- Guard round the turning pots of a 24-tool disc magazine. Frame: x right, y rearward from the pot mouths, z up from the disc's axis; angles run from +x toward +z.
- Rear seat: the body's rim, Ø731, ending at y = 205. It has ten radial M8 threads at y = 192, every 30° from -45°. A rear cover laps over the outside from y = 187.
- Front: a flat ring, 1.5 mm thick, closes the edge and ends at y = -22.
- Inside, pots and 70 mm cutters turn within a radius of 341.5 mm.
- At the bottom, one pot swings its cutter down through the guard. Behind y = 96, the change arm then swings in sideways, with its top face at z = -355.5.
- It carries no load but its own weight. It meets chips, coolant mist and hands.
- 400 a year.

A guard of this diameter at 400 a year doesn't repay a moulding tool, so I cut a strip of 1.5 mm DC01 by laser, roll it, and powder-coat it once the front ring is welded on. The strip is about 2.16 m long and 225.5 mm wide.

The inside radius is that of the rim, 365.5 mm. The ring is open at the bottom, so its ten screws can draw it tight. Their 9 mm holes lie 13 mm from the rear edge.

The bottom gap is 140 mm wide and leaves 35 mm on each side of a 70 mm cutter. From y = 66 back, 30 mm before the arm, it widens to 227 mm. Without that, the sheet beside the gap would hang to z = -360, almost 5 mm below the arm's top face. The wider gap ends at z = -349, 6.5 mm above the arm.

The sheet starts at y = -20.5, which leaves room for the front ring. That edge stays square for welding, and the other long edges are broken by 0.3 mm for hands.

The model, in FreeCAD:

```python
"""Shroud."""

import math

import FreeCAD as App
import Part
from FreeCAD import Vector


def sin(angle):
    return math.sin(math.radians(angle))


def cos(angle):
    return math.cos(math.radians(angle))


EDGE_BREAK = 0.3
SHEET = 1.5
SHROUD_R = 367
SHROUD_FRONT, SHROUD_BACK = -22, 205
LIP_R = 348
GAP_ANGLE, NOTCH_ANGLE, NOTCH_Y = 11, 18, 66  # half angles of the bottom gap, and where it widens
COVER_R = SHROUD_R + SHEET
COVER_TO = 108
SEAM_Y, SEAM_HOLE = 192, 9
SEAM_ANGLES = range(-45, 226, 30)
RIM_R = SHROUD_R - SHEET


def on_drum(radius, angle, y):
    """A place on a drum about y; the angle runs from +x toward +z."""
    return Vector(radius * cos(angle), y, radius * sin(angle))


SEAM_SCREWS = [(COVER_R if a < COVER_TO else SHROUD_R, a) for a in SEAM_ANGLES]


def band(radii, ys, angles):
    """Part of a ring about y."""
    start, end = angles
    middle = (start + end) / 2
    inner, outer = [
        Part.Arc(*[on_drum(radius, a, ys[0]) for a in (start, middle, end)]).toShape()
        for radius in radii
    ]
    sides = [
        Part.makeLine(on_drum(radii[0], a, ys[0]), on_drum(radii[1], a, ys[0]))
        for a in angles
    ]
    section = Part.Face(Part.Wire([inner, sides[1], outer, sides[0]]))
    return section.extrude(Vector(0, ys[1] - ys[0], 0))


def bore(part, places, d, depth, height):
    holes = [
        Part.makeCylinder(d / 2, depth, on_drum(radius + height, a, SEAM_Y), on_drum(-1, a, 0))
        for radius, a in places
    ]
    return part.cut(holes)


def break_edges(part):
    """Chamfers the cut edges on both faces of a cover."""
    return part.makeChamfer(EDGE_BREAK, [e for e in part.Edges if e.Length > 1.1 * SHEET])


shroud = band((RIM_R, SHROUD_R), (SHROUD_FRONT, SHROUD_BACK), (GAP_ANGLE - 90, 270 - GAP_ANGLE))
notch = band((LIP_R, COVER_R), (NOTCH_Y, SHROUD_BACK), (-90 - NOTCH_ANGLE, NOTCH_ANGLE - 90))
shroud = shroud.cut(notch).removeSplitter()
shroud = break_edges(shroud)

# square, where the lip is welded on
front = Part.makeBox(2 * COVER_R, 2 * SHEET, 2 * COVER_R, Vector(-COVER_R, SHROUD_FRONT - SHEET, -COVER_R))
shroud = shroud.cut(front)

shroud = bore(shroud, SEAM_SCREWS, SEAM_HOLE, 6, 1)

result = shroud
Part.show(result)
```
